I'd like you to draw the front and floor of a welded motor cover. Coordinates: x outward from the table's tilt axis, y back from the housing's front edge, z up from the machine table.

The cover starts on a flange face at x = 143 and ends at x = 340. Frames for its lids fit inside, from y = 14 to 298. The end frame stands on the floor at z = 35, and the top one ends at z = 307. Between x = 143 and 209 the roof is lower, with its top at z = 297.

The back wall is 2 mm sheet. Its inner faces are at y = 298, then x = 211, then y = 158 up to the flange. Its bends have radii of 2 mm inside and 4 mm outside. Beyond it, tilted work sweeps out to x = 188.

Two flange screws with 10 mm heads, at y 8, z 26 and y 8, z 307, must stay outside. Valves inside blow off air, which has to escape downward. Coolant splashes everywhere. Volume is 300 a year.

Front and floor are one piece of 2 mm DC01, laser-cut and bent once. The bend replaces a weld along the low front edge, where coolant runs.

The floor's underside is at z = 33, 2 mm above the lower flange screw's head. The front wall rises to 307 mm beside the top frame but drops to 297 mm near the flange. There it meets the lower roof and passes 5 mm under the upper screw's head.

Behind y = 158 the floor stops at x = 211. With the back wall outside it, the cover ends at x = 209 and stays 209 − 188 = 21 mm clear of the tilted work. The floor's inner corner has a 4 mm radius and its rear corner 2 mm, so both follow the back wall's bends and leave no gap to fill with weld.

A 6.6 mm hole in the floor lets the valves' air out, where falling coolant can't enter. The sheet is tumbled before welding and painted after it.

The model, in OpenSCAD:

```openscad
// Cover shell. It stands left of the tilt axis, seen from the front, so the brief's x is negative here; y and z are the brief's.

$fn = 96;

clear_6 = 6.6;
left = -135;
sheet = 2;
bend_r = 2;
flange_t = 8;
cover_x = [-340, left - flange_t];
cover_y = [12, 300];
cover_z = [33, 307];
step_x = -209;
step_z = 297;
inner_y = [cover_y[0] + sheet, cover_y[1] - sheet];
notch_y = 160;  // behind this the cover keeps left of its step, clear of the tilted table and its work
vent = [-230, 280];  // lets the valves' exhaust out through the cover's floor
eps = 0.01;

// A rectangle from the origin, rounded only at the origin.
module corner_rounded(size, r) {
    hull() {
        translate([r, r]) circle(r);
        translate([r, 0]) square([size[0] - r, size[1]]);
        translate([0, r]) square([size[0], size[1] - r]);
    }
}

// Section of a bent sheet: floor along x, front wall along y.
module bent(size) {
    difference() {
        corner_rounded(size, bend_r + sheet);
        translate([sheet, sheet]) corner_rounded(size, bend_r);
    }
}

module cover_notch() {
    x = step_x - sheet;
    y = notch_y - sheet;
    translate([x, y])
        corner_rounded([-x, 2 * cover_y[1] - y], bend_r + sheet);
}

// Rounds the floor's back corner beside the notch.
module back_corner() {
    translate([step_x - sheet - bend_r, inner_y[1] - bend_r])
        difference() {
            square(bend_r + eps);
            circle(bend_r);
        }
}

difference() {
    translate([cover_x[0], cover_y[0], cover_z[0]])
        rotate([90, 0, 90])
            linear_extrude(cover_x[1] - cover_x[0])
                bent([inner_y[1] - cover_y[0], cover_z[1] - cover_z[0]]);

    translate([vent[0], vent[1], cover_z[0] - eps])
        cylinder(d = clear_6, h = sheet + 2 * eps);

    translate([0, 0, cover_z[0] - eps])
        linear_extrude(sheet + 2 * eps) {
            cover_notch();
            back_corner();
        }

    translate([step_x, cover_y[0] - eps, step_z])
        cube([cover_x[1] - step_x + eps,
              cover_y[1] - cover_y[0] + 2 * eps,
              cover_z[1] - step_z + eps]);
}
```
